- Lower deck of a camera drone's hub. Datum: hub centre, x right, y rear, in mm.
- Four arms lie on it, 33.8° from the x axis, each on shoulder screws of 5 mm at radius 105 and 6 mm at radius 137. Each arm lifts 82 N at radius 557.
- Upper deck, 30 above, on M3 spacers at (±185, ±41), (±63, ±149), (±16, ±92), (±60, ±40).
- Leg blocks below and above: M3 at (±41, ±10.5) and (±177.5, ±10.5). A hard landing brings 44 N m from each leg.
- Battery posts: M3 at (0, ±80), (±96, ±80); 111 N down.
- Power board: M3 at radius 24 on both axes. Arm-side screws: M3 at (±121.5, ±107.9).
- Eight speed controllers, 62 × 30, taped on at (±120, ±18) and at radius 112, 52° from the x axis.
- Leads: 20 mm bushes at (±68, 0); battery leads rise near (±26, -130).
- 50 a year; every gram flies.

The deck ties arms, legs and battery together, so it needs strength in its plane and across it, at low mass. I route it from 3 mm G10 laminate, which needs no tooling at 50 a year and insulates the electronics on it.

The outline is a 336 mm disc with tabs out to x = ±190, which reach the leg blocks and outermost spacers. Notches at front and rear are 62 mm wide at their roots, and the battery leads rise through the front one. The arms' holes are reamed to 5 and 6 mm, because the shoulder screws set the arms' direction. The other screws pass 3.4 mm holes.

Twelve windows take out about 93 g. Eight lie in pairs on either side of a spoke that carries each diagonal controller. Two bays of 40 × 84 mm lie under the side controllers, which rest on their edges, and two 36 mm eyes lie between the arms. Window corners have 5 mm radii or more, to spread the stress.

The part in build123d (millimetres):

```python
"""Bottom plate."""

import math
from collections import defaultdict, namedtuple
from build123d import *

UP = (0, 0, 1)
DOWN = (0, 0, -1)
ON = (Align.CENTER, Align.CENTER, Align.MIN)
SIDES = (1, -1)
PITCH = {2.5: 0.45, 3: 0.5, 4: 0.7, 5: 0.8, 6: 1, 6.35: 1.27, 8: 1, 17: 1}
CLEAR = {2.5: 2.9, 3: 3.4, 4: 4.5, 5: 5.5, 6.35: 6.8}
DECK_T = 3
HUB_R, HUB_CORNER = 168, 5
TAB_ROOT, TAB_END = (150, 57), (190, 47)
NOTCH_ROOT, NOTCH_ANGLE = (31, 100), 64.5
HUB_SPACERS = [(185, 41), (63, 149), (16, 92), (60, 40)]
WIRE_HOLE_D = 20
ESC_SIDE = (120, 18)
DECK_WINDOWS = [  # in each quarter of the bottom plate, either side of a spoke that carries the diagonal speed controller
    [(52, 76), (93, 128), (74, 139), (62, 113), (42, 100), (42, 84)], [(68, 77), (102, 121), (118, 103), (92, 90), (77, 70)]]
DECK_BAY, DECK_EYE, DECK_EYE_Y, DECK_CORNER = (40, 84), 36, 52, 5  # under the side speed controllers; between the arms' diagonals
POWER_HOLE_R = 24
MOTOR_X, MOTOR_Y = 463, 310
ARM_ANGLE = math.degrees(math.atan2(MOTOR_Y, MOTOR_X))
ARM_BOLTS = {105: (5, 4), 137: (6, 5)}  # radius: the shoulder that fits plates and arm, and its thread
ROOT_STUD = (161, 22)  # a screw and nut beside each arm
CAGE_X = 96
CAGE_Y = 80
CAGE_POSTS = [(x, s * CAGE_Y) for x in (-CAGE_X, 0, CAGE_X) for s in SIDES]
ANCHOR = (68, 75)
INNER_BOLT_X = 41
ROOF_BOLT_X = 185
DECK_BOLT_X = 177.5
BLOCK_BOLT_Y = 10.5


def polar(radius, angle, origin=(0, 0)):
    return origin[0] + radius * math.cos(math.radians(angle)), origin[1] + radius * math.sin(math.radians(angle))


def circle_of(radius, count=4, start=0):
    return [polar(radius, start + k * 360 / count) for k in range(count)]


def four(x, y):
    return [(sx * x, sy * y) for sx in SIDES for sy in SIDES]


def turned(point, angle, origin=(0, 0)):
    return polar(point[1], angle + 90, polar(point[0], angle, origin))


def at(origin, z=UP, x=None):
    return Location(Plane(origin, x_dir=x, z_dir=z))


Bore = namedtuple("Bore", "at along d depth thread kind lead", defaults=(0, "through", 0))


def through(start, along, d, depth, lead=0):
    return Bore(start, along, d, depth, lead=lead)


def core_of(hole):
    return round(hole.d - PITCH[hole.d], 1) if hole.thread else hole.d


def drill(holes):
    alike = defaultdict(list)
    for hole in holes:
        alike[hole._replace(at=None, along=None)].append(at(hole.at, hole.along))
    for hole, places in alike.items():
        r = core_of(hole) / 2
        with Locations(places):
            Cylinder(r, hole.depth, align=ON, mode=Mode.SUBTRACT)
            if hole.thread:
                Cylinder(hole.d / 2, hole.thread, align=ON, mode=Mode.SUBTRACT)
            if hole.lead:
                Cone(r + hole.lead, r, hole.lead, align=ON, mode=Mode.SUBTRACT)
            if hole.kind == "point":
                with Locations((0, 0, hole.depth)):
                    Cone(r, 0, r / math.tan(math.radians(59)), align=ON, mode=Mode.SUBTRACT)


def plate_holes(places, d, thickness):
    return [through((x, y, thickness), DOWN, d, thickness) for x, y in places]


def outline(points, radius=0):
    with BuildSketch() as sketch:
        Polygon(*points, align=None)
        if radius:
            fillet(sketch.vertices(), radius)
    face = sketch.sketch.face()
    return face if face.normal_at().Z > 0 else -face


def mirrored(half):
    """The whole outline from the points on one side of the x axis."""
    return [*half, *((x, -y) for x, y in reversed(half) if y)]


def along_notch(point):
    return turned(point, NOTCH_ANGLE, NOTCH_ROOT)


HUB_SPACER_PLACES = [p for x, y in HUB_SPACERS for p in four(x, y)]
ROOF_BOLTS, DECK_BOLTS, INNER_BOLTS = (four(x, BLOCK_BOLT_Y) for x in (ROOF_BOLT_X, DECK_BOLT_X, INNER_BOLT_X))
ROOT_STUDS = four(*turned(ROOT_STUD, ARM_ANGLE))
POWER_BOLTS = circle_of(POWER_HOLE_R)
DECK_WAYS = [(s * ANCHOR[0], 0) for s in SIDES]


def arm_fits(thickness):
    return [hole for r, (d, _) in ARM_BOLTS.items() for hole in plate_holes(four(*polar(r, ARM_ANGLE)), d, thickness)]


BOTTOM_PLATE_FITS = arm_fits(DECK_T)
BOTTOM_PLATE_HOLES = BOTTOM_PLATE_FITS + plate_holes(HUB_SPACER_PLACES + DECK_BOLTS + INNER_BOLTS + CAGE_POSTS + POWER_BOLTS + ROOT_STUDS, CLEAR[3], DECK_T)


def hub_outline():
    tabs = outline(mirrored([(-TAB_END[0], TAB_END[1]), (-TAB_ROOT[0], TAB_ROOT[1]), TAB_ROOT, TAB_END]))
    mouth = along_notch((80, 0))
    notch = outline([(-NOTCH_ROOT[0], NOTCH_ROOT[1]), NOTCH_ROOT, mouth, (-mouth[0], mouth[1])])
    with BuildSketch() as hub:
        Circle(HUB_R)
        add(tabs)
        with PolarLocations(0, 2):
            add(notch, mode=Mode.SUBTRACT)
        fillet(hub.vertices(), HUB_CORNER)
    return hub.sketch


windows = [outline([(sx * x, sy * y) for x, y in points], DECK_CORNER) for points in DECK_WINDOWS for sx, sy in four(1, 1)]
with BuildPart() as plate:
    extrude(hub_outline(), DECK_T)
    with BuildSketch():  # ways for the leg drives' leads
        with Locations(DECK_WAYS):
            Circle(WIRE_HOLE_D / 2)
    extrude(amount=DECK_T, mode=Mode.SUBTRACT)
    with BuildSketch():  # lightening windows
        add(windows)
        with Locations([(s * ESC_SIDE[0], 0) for s in SIDES]):
            RectangleRounded(*DECK_BAY, 2 * DECK_CORNER)
        with Locations([(0, s * DECK_EYE_Y) for s in SIDES]):
            Circle(DECK_EYE / 2)
    extrude(amount=DECK_T, mode=Mode.SUBTRACT)
    drill(BOTTOM_PLATE_HOLES)

result = plate.part
```
